Laser distance heads are zeroed on small targets let into a lapped, plated aluminium plate. The plate's own bright surface would reflect the beam like a mirror.

- Seat in the plate: 9.5 mm in diameter and 2 mm deep, with a 6 mm hole on through the 6.5 mm plate.
- The target's top must lie 2.00 ±0.01 mm above the seat's floor, level with the plate.
- Its surface must scatter the light evenly.
- Fixing it must not strain the plate, which is flat to a few hundredths of a millimetre.
- Nothing may project below the plate.
- Wafers may touch the top; it is wiped with isopropanol.
- 18 to 28 °C.
- 120 a year.

A press fit would swell the plate round the hole, so the plug is bonded. Glue under the head would spoil the height, though. I therefore separate the two jobs: the head sits dry on the seat's floor, and only the shank is glued.

The head is 9 mm across and 2 mm thick, lapped to ±0.008 mm, which also leaves it matt. The shank is 5.9 mm, with 0.05 mm of epoxy all round. Under the head a neck of 5.4 mm, 0.8 mm long, takes up spare epoxy before it can creep beneath the shoulder, and lets the turning tool finish the shoulder square.

The shank is 4.3 mm long and ends 0.2 mm inside the plate. 303 stainless turns easily and stands the wiping bare. Chamfers of 0.3 mm break the top rim and lead the shank in.

The part in OpenSCAD (millimetres):

```openscad
// Target plug.

$fn = 96;

TARGET_D = 9;
TARGET_H = 2;
TARGET_CHAMFER = 0.3;
TARGET_SHANK_D = 5.9;
TARGET_SHANK_L = 4.3;
TARGET_NECK_D = 5.4;
TARGET_NECK_W = 0.8;

module plug() {
    rotate_extrude()
        polygon([
            [0, 0],
            [0, -TARGET_H - TARGET_SHANK_L],
            [TARGET_SHANK_D / 2 - TARGET_CHAMFER, -TARGET_H - TARGET_SHANK_L],
            [TARGET_SHANK_D / 2, -TARGET_H - TARGET_SHANK_L + TARGET_CHAMFER],
            // the neck frees the shoulder and takes up spare epoxy
            [TARGET_SHANK_D / 2, -TARGET_H - TARGET_NECK_W],
            [TARGET_NECK_D / 2, -TARGET_H - TARGET_NECK_W],
            [TARGET_NECK_D / 2, -TARGET_H],
            [TARGET_D / 2, -TARGET_H],
            [TARGET_D / 2, -TARGET_CHAMFER],
            [TARGET_D / 2 - TARGET_CHAMFER, 0]
        ]);
}

plug();
```
